- Upper shell of a round pool robot. It carries the pump unit, closes the filters and takes the lifting loads.
- Datum: robot's axis, angle from the main axle, height above floor.
- Tray: rim at height 82, radius 171.3. Behind each wheel arch it rises to 90.
- Filters: top at 82, radius 168.1, cut back to 143.6 within 33 mm of the axle line.
- Wheels: radius 39, centre height 39.
- Pump unit: enters from above, radius 66.3 below its flange. It seats at 125, with screws at radius 100.5 at 51, 141, 231 and 321°, in posts that reach down to 116. Its twelve domes, at radius 87 and every 30° from 21°, take air from under the cover.
- Four 28 mm clips at -125, -55, 35 and 145° pivot at radius 170.8, height 87, on 4.4 mm.
- Carrying lid: radius 112.6 to 135, 21° each side of 51°. Its two 5 mm hinge pins lie 96.5 out along the 51° line, at height 117.5, and reach 43.8 to each side of it.
- Floor plate of the finger pocket, which also keeps the lid's pins in: seat height 104, screws 105 out along the 51° line and 48.5 to each side.
- Sensor holder: seat height 107.5, screws at (123.3, ±5.5).
- Trim ring: radius 139 to 145.3, height 114.5.
- Loads upward: 150 N by a 4 mm cord at radius 126, 25.5°; 100 N by hand at the lid.
- Sun, chlorine. 50,000 a year.

So many neighbours meet here that one moulding is the cheapest way to keep them in line. ASA stands sun, and the general wall is 2.5 mm.

- The skirt, 350 mm across, overlaps the tray's rim and is arched over the wheels.
- Inside it, a wall 2 mm thick stands on the filters' outer rim and steps in with it at each wheel. That leaves unfiltered water no open way round the edge.
- The throat has a radius of 68 mm, which passes the pump unit. Four recessed seats take its screws from below.
- Each clip has a notch with a moulded 4.4 mm bar across it. Blades of the mould's core form the bars' undersides, so they need no slides.
- Under the lid a walled pocket takes four fingers, which hook under a bar along the opening's outer edge.
- The cord passes a ribbed boss, and its knot bears on the underside. The 150 N then presses on the boss and pulls on no screw there.
- A groove with slots takes the trim's snap tabs.

The model, in build123d:

```python
"""Cover."""

import math
from functools import cache
from build123d import *

ADD, CUT, KEEP = Mode.ADD, Mode.SUBTRACT, Mode.INTERSECT
WALL = 2.5
THIN = 2.0
PILOT_R = 1.15
CLEAR_R = 1.6
POST_R = 3.5
COVER_R, SKIRT_Z, SKIRT_DRAFT = 175, 75, 1.5
BRIM_EDGE, CREASE, SHOULDER = (180, 86.9), (151.8, 95), (150.3, 110.5)  # the brim is trimmed back by the skirt
GROOVE_R, GROOVE_Z, GROOVE_OUT = 139, 114.5, 145.3
CROWN_EDGE_Z, CROWN_Z, LAND_R, LAND_Z = 121.8, 124.3, 112, 125
THROAT_R = 68
ARCH_RISE, ARCH_SPAN, SKIRT_ARCH_R = 9, 15, 48  # the swell's height and half span in degrees; the opening round the wheel
SEAL_WALL_R, SEAL_WALL_T = 165.9, 2
TRIM_RIB_Z = 108
TAB_W = 8
LONG_TABS, SHORT_TABS = (-46, -38, -14, 14, 38, 46), (-34, -26, 0, 26, 34)
PROBE_POSTS = ((123.3, -5.5), (123.3, 5.5))
PROBE_Z = 107.5
CLIP_ANGLES = (-125, -55, 35, 145)
BAR_R, BAR_Z, BAR_D = 170.8, 87, 4.4
CLIP_W = 28
FLAP_ANGLE = 51
FLAP_SPAN = 21
FLAP_R = (112.6, 135)
FLAP_PIN_X, FLAP_PIN_Z, FLAP_PIN_R, FLAP_PIN_L, FLAP_RIB_Z = 96.5, 117.5, 2.5, 4, 110
GOOSENECK_Y = (35.8, 39.8)
GOOSENECK_EYE = 4.15
GRIP_R = (110.2, 142.2)
GRIP_Z = 104
PLATE_SCREW = (105, 48.5)
CORD_ANGLE, CORD_R, CORD_D, KNOT_Z = 25.5, 126, 4, 114
DOMES, DOME_PHASE, DOME_CIRCLE, DOME_FOOT_R = 12, 21, 87, 17
DOME_POSTS, DOME_POST_R, DOME_POST_Z = (51, 141, 231, 321), 100.5, 116
RIM_Z = 82
BAY_R = 144
FILTER_BAY = (BAY_R - 0.4, 33)
WHEEL_R = 39


def tan(degrees):
    return math.tan(math.radians(degrees))


def around(angles, r=0.0):
    """Places on a circle, each with its x pointing outward."""
    return Locations(*(Rot(0, 0, a) * Pos(r, 0) for a in angles))


def outline(points):
    """A face through corners (u, v) or (u, v, radius)."""
    stops = []
    for k, corner in enumerate(points):
        p, radius = Vector(*corner[:2]), corner[2] if len(corner) > 2 else 0
        if radius <= 0:
            stops.append((p, None, p))
            continue
        a, b = ((Vector(*q[:2]) - p).normalized() for q in (points[k - 1], points[(k + 1) % len(points)]))
        half = math.radians(a.get_angle(b)) / 2
        reach = radius / math.tan(half)
        stops.append((p + a * reach, p + (a + b).normalized() * (radius / math.sin(half) - radius), p + b * reach))
    edges = []
    for (start, middle, end), following in zip(stops, stops[1:] + stops[:1]):
        edges += [Edge.make_three_point_arc(start, middle, end)] if middle else []
        edges.append(Edge.make_line(end, following[0]))
    return Face(Wire(edges))


def inset(points, t):
    """An open profile that runs outward and down, moved t into the material."""
    ways = [(Vector(*b[:2]) - Vector(*a[:2])).normalized() for a, b in zip(points, points[1:])]
    moved = []
    for corner, a, b in zip(points, ways[:1] + ways, ways + ways[-1:]):
        p = Vector(*corner[:2]) + Vector(a.Y + b.Y, -a.X - b.X) * (t / (1 + a.dot(b)))
        moved.append((p.X, p.Y, corner[2] + math.copysign(t, a.cross(b).Z) if len(corner) > 2 else 0))
    return moved


class Turned(BasePartObject):
    """A profile of (r, z) revolved about z; a part turn lies evenly about +x."""

    def __init__(self, profile, arc=360, mode=ADD):
        solid = Solid.revolve(Plane.XZ * outline(profile), arc, Axis.Z)
        super().__init__(solid.rotate(Axis.Z, -arc / 2 if arc < 360 else 7), mode=mode)


class Boss(BasePartObject):
    """A round post or hole, r at z0, drafted toward z1."""

    def __init__(self, r, z0, z1, draft=1.0, mode=ADD):
        base, h = Plane((0, 0, z0), (0.6, 0.8, 0), (0, 0, z1 - z0)), abs(z1 - z0)
        super().__init__(Solid.make_cone(r, r - h * tan(draft), h, base) if draft else Solid.make_cylinder(r, h, base), mode=mode)


class Pilot(Boss):
    """The cored hole of a thread-forming screw, from its mouth at z0."""

    def __init__(self, z0, z1):
        super().__init__(PILOT_R + 0.08, z0, z1, 0.6, CUT)


class Rib(BasePartObject):
    """A block or pocket with these sides at z0, drafted toward z1."""

    def __init__(self, x0, x1, y0, y1, z0, z1, draft=1.0, corner=0.0, mode=ADD):
        def section(z, s):
            r = corner and corner - s
            return Pos(0, 0, z) * outline([(x0 + s, y0 + s, r), (x1 - s, y0 + s, r), (x1 - s, y1 - s, r), (x0 + s, y1 - s, r)]).outer_wire()

        super().__init__(Solid.make_loft([section(z0, 0), section(z1, abs(z1 - z0) * tan(draft))], ruled=True), mode=mode)


class Rod(BasePartObject):
    """A round bar or cross hole between two points."""

    def __init__(self, r, start, end, mode=ADD):
        way = Vector(end) - Vector(start)
        super().__init__(Solid.make_cylinder(r, way.length, Plane(start, z_dir=way)), mode=mode)


CROWN = [(0, CROWN_Z), (LAND_R, CROWN_Z), (GROOVE_R - 0.2, CROWN_EDGE_Z)]
COVER_PROFILE = [*CROWN, (GROOVE_R, GROOVE_Z), (GROOVE_OUT, GROOVE_Z), (*SHOULDER, 4), (*CREASE, 6), BRIM_EDGE]


def arch_hump(t):
    """The swell of the brim over a wheel."""
    sections = []
    for k in range(-6, 7):
        lift = (ARCH_RISE + 0.4) * math.cos(math.radians(15 * k)) ** 2 - 0.4
        line = inset([(SHOULDER[0] - 0.2, SHOULDER[1] - 1), (CREASE[0] - 0.25 - lift / 10, CREASE[1] + lift, 6), (BRIM_EDGE[0] + 1, BRIM_EDGE[1] - 0.3 + lift)], t)
        face = outline([*line, (line[-1][0], 80), (143, 80), (143, line[0][1])])
        sections.append(Rot(0, 0, ARCH_SPAN * k / 6) * (Plane.XZ * face).outer_wire())
    return Solid.make_loft(sections)


@cache
def cover_body(t):
    """The cover's outer shape, t inside its skin."""
    line = inset(COVER_PROFILE, t)
    hump = arch_hump(t)
    with BuildPart() as body:
        Turned([*line, (line[-1][0], SKIRT_Z - t), (0, SKIRT_Z - t)])
        with around((0, 180)):
            add(hump)
        Boss(COVER_R - t + 5 * tan(SKIRT_DRAFT), SKIRT_Z - 5, LAND_Z + 5, SKIRT_DRAFT, KEEP)
    return body.part


def tab_angles():
    return [middle + a for middle, tabs in ((0, LONG_TABS), (180, LONG_TABS), (90, SHORT_TABS), (270, SHORT_TABS)) for a in tabs]


def sector(r0, r1, wider, z0, z1, draft):
    """A part of a ring, as wide as the carrying flap's opening and so much more at each end, drafted toward z1."""
    with BuildPart() as part:
        Boss(r1, z0, z1, draft)
        Boss(r0, z0, z1, -draft, CUT)
        for side in (-1, 1):
            with around([side * FLAP_SPAN]):
                Rib(-200, 200, *sorted((side * wider, -side * 200)), z0, z1, draft, mode=KEEP)
    return part.part


def grip_pocket(t, z0, z1, draft):
    """The room for the hand and for the flap's two arms, grown by t."""
    room = sector(GRIP_R[0] - t, GRIP_R[1] + t, 0.4 + t, z0, z1, draft)
    with BuildPart() as pocket:
        add(room)
        for side in (-1, 1):
            Rib(FLAP_PIN_X - GOOSENECK_EYE - 0.7 - t, 115, *sorted((side * (GOOSENECK_Y[0] - 0.7 - t), side * (GOOSENECK_Y[1] + 0.55 + t))), z0, z1, draft)
    return pocket.part


def grip_frame():
    """The wall round the pocket, and the bar that the fingers hook under."""
    outside, inside, ends = grip_pocket(THIN, GRIP_Z, CROWN_Z, -1), grip_pocket(0, GRIP_Z, CROWN_Z, 1), sector(130, 140, 1, GRIP_Z - 1, CROWN_Z, 0)
    with BuildPart() as bar:
        Turned([(FLAP_R[1] + 0.3, GRIP_Z, 1), (FLAP_R[1] + 2.6, GRIP_Z, 1), (FLAP_R[1] + 2.8, CROWN_Z), (FLAP_R[1] + 0.05, CROWN_Z)], 3 * FLAP_SPAN)
        add(ends, mode=KEEP)
    with BuildPart() as frame:
        add(outside)
        for side in (-1, 1):
            Rib(FLAP_PIN_X - 4.8, FLAP_PIN_X + 4.8, *sorted((side * (GOOSENECK_Y[1] + 1), side * (GOOSENECK_Y[1] + FLAP_PIN_L + 2.2))), GRIP_Z, CROWN_Z, -0.6)  # bearings of the pins
        add(inside, mode=CUT)
        add(bar.part)
    return frame.part


def wheel_bays(back, z0, z1, draft):
    """The filters' cut-outs at both wheels, grown by back."""
    with BuildPart() as bays:
        Rib(-190, 190, -FILTER_BAY[1] - back, FILTER_BAY[1] + back, z0, z1, -draft)
        Boss(FILTER_BAY[0] - back, z0, z1, draft, CUT)
    return bays.part


def seal_wall():
    """Stands on the filters' rim all round, and steps in with it at each wheel. All outside it is pool."""
    top = GROOVE_Z - 1
    outer_bays, inner_bays = wheel_bays(0, RIM_Z, top, -0.6), wheel_bays(SEAL_WALL_T, RIM_Z, top, 0.6)
    with BuildPart() as within:
        Boss(SEAL_WALL_R - SEAL_WALL_T, RIM_Z, top, 0.6)
        add(inner_bays, mode=CUT)
    with BuildPart() as wall:
        Boss(SEAL_WALL_R, RIM_Z, top, -0.6)
        add(outer_bays, mode=CUT)
        add(within.part, mode=CUT)
    return wall.part


@cache
def make_cover():
    under = CROWN_Z - WALL
    opening, frame = sector(*FLAP_R, 0, FLAP_RIB_Z, LAND_Z + 1, 0), grip_frame()
    arches, wall, domes = skirt_arches(), seal_wall(), range(DOME_PHASE, 360, 360 // DOMES)
    with BuildPart() as room:
        add(cover_body(WALL))
        add(wall, mode=CUT)
        Turned([(GROOVE_R - 2, TRIM_RIB_Z), (GROOVE_R - 0.1, TRIM_RIB_Z), (GROOVE_R, 113), (GROOVE_R - 2.1, 113)], mode=CUT)  # the trim's tabs catch here
        with around(CLIP_ANGLES):
            with Locations((0, CLIP_W / 2 + 1.4), (0, -CLIP_W / 2 - 1.4)):
                Rib(SEAL_WALL_R - 2, COVER_R, -1.4, 1.4, RIM_Z, 92, -1, mode=CUT)  # cheeks of the notch, which stand on the tray's rim
        with around([a for a in domes if abs(a - FLAP_ANGLE) != 360 // DOMES], DOME_CIRCLE):
            Turned([(DOME_FOOT_R, under - 1.5), (DOME_FOOT_R + 1.5, under - 1.5), (DOME_FOOT_R + 1.7, under + 1), (DOME_FOOT_R - 0.2, under + 1)], 190, CUT)  # scallops
        with around(DOME_POSTS, DOME_POST_R):
            Boss(POST_R + 2.2, DOME_POST_Z - THIN, CROWN_Z, -1, CUT)
        with Locations(*PROBE_POSTS):
            Boss(POST_R, PROBE_Z, CROWN_Z, -1, CUT)
        with around([FLAP_ANGLE]):
            add(frame, mode=CUT)
            with Locations(PLATE_SCREW, (PLATE_SCREW[0], -PLATE_SCREW[1])):
                Boss(POST_R - 0.3, GRIP_Z, CROWN_Z, -0.6, CUT)
        with around([CORD_ANGLE], CORD_R):
            Boss(CORD_D / 2 + WALL, KNOT_Z, CROWN_Z, -1, CUT)  # the cord's knot bears on this boss
            Rib(0, GROOVE_R - CORD_R - 1.5, -0.9, 0.9, KNOT_Z + 0.5, CROWN_Z, -1, mode=CUT)
            Rib(-0.9, 0.9, -14, 8.5, KNOT_Z + 0.5, CROWN_Z, -1, mode=CUT)
    with BuildPart() as cover:
        add(cover_body(0))
        Boss(LAND_R - 0.1, CROWN_Z - 0.5, LAND_Z, 20)
        Turned([(GROOVE_R + 1.85, GROOVE_Z - 0.5), (GROOVE_R + 3.7, GROOVE_Z - 0.5), (GROOVE_R + 3.1, GROOVE_Z + 1.2), (GROOVE_R + 1.95, GROOVE_Z + 1.2)])  # locates the trim
        add(room.part, mode=CUT)
        Boss(THROAT_R, under - 1, LAND_Z + 1, -1, CUT)
        add(arches, mode=CUT)
        with around(CLIP_ANGLES):
            Rib(SEAL_WALL_R - 0.05, 182, -CLIP_W / 2 - 0.3, CLIP_W / 2 + 0.3, SKIRT_Z - 1, 95, -0.6, mode=CUT)
            Rod(BAR_D / 2, (BAR_R, -CLIP_W / 2 - 1, BAR_Z), (BAR_R, CLIP_W / 2 + 1, BAR_Z))
        with around(tab_angles()):
            Rib(GROOVE_R + 0.06, GROOVE_R + 2.25, -TAB_W / 2 - 0.1, TAB_W / 2 + 0.1, GROOVE_Z - 3, GROOVE_Z + 1.5, -0.6, mode=CUT)
        with around([a for a in domes if a not in DOME_POSTS], DOME_CIRCLE):
            Turned([(7, under - 1), (9.8, under - 1), (10, LAND_Z + 1), (6.8, LAND_Z + 1)], 200, CUT)  # ports to the domes
        with around(DOME_POSTS, DOME_CIRCLE):
            Boss(6, under - 1, LAND_Z + 1, -1, CUT)
        with around(DOME_POSTS, DOME_POST_R):
            Boss(POST_R + 0.1, DOME_POST_Z, LAND_Z + 1, -1, CUT)
            Boss(CLEAR_R, DOME_POST_Z - 3, DOME_POST_Z + 1, 0, CUT)
        with Locations(*PROBE_POSTS):
            Pilot(PROBE_Z - 1, PROBE_Z + 12)
        with around([FLAP_ANGLE]):
            add(opening, mode=CUT)
            Turned([(FLAP_R[0], under + 0.5), (FLAP_R[0] + 1, LAND_Z + 0.5), (FLAP_R[0] - 2.4, LAND_Z + 0.5)], 2 * FLAP_SPAN, CUT)  # the flap rises past this bevel
            for side in (-1, 1):  # slots of the flap's pins
                Rib(FLAP_PIN_X - FLAP_PIN_R - 0.3, FLAP_PIN_X + FLAP_PIN_R + 0.3, *sorted((side * GOOSENECK_Y[1], side * (GOOSENECK_Y[1] + FLAP_PIN_L + 0.6))), GRIP_Z - 1, FLAP_PIN_Z + FLAP_PIN_R + 0.15, 0.6, mode=CUT)
            with Locations(PLATE_SCREW, (PLATE_SCREW[0], -PLATE_SCREW[1])):
                Pilot(GRIP_Z - 1, GRIP_Z + 14)
        with around([CORD_ANGLE], CORD_R):
            Boss(CORD_D / 2 + 0.15, KNOT_Z - 1, LAND_Z, -1, CUT)
    return cover.part


def skirt_arches(grow=0.0):
    """Both wheel arches, through the skirt only."""
    with BuildPart() as arches:
        Rod(SKIRT_ARCH_R + grow, (-200, 0, WHEEL_R), (200, 0, WHEEL_R))
        Boss(SEAL_WALL_R + 3, -20, 110, 0, CUT)
    return arches.part


result = make_cover()
```
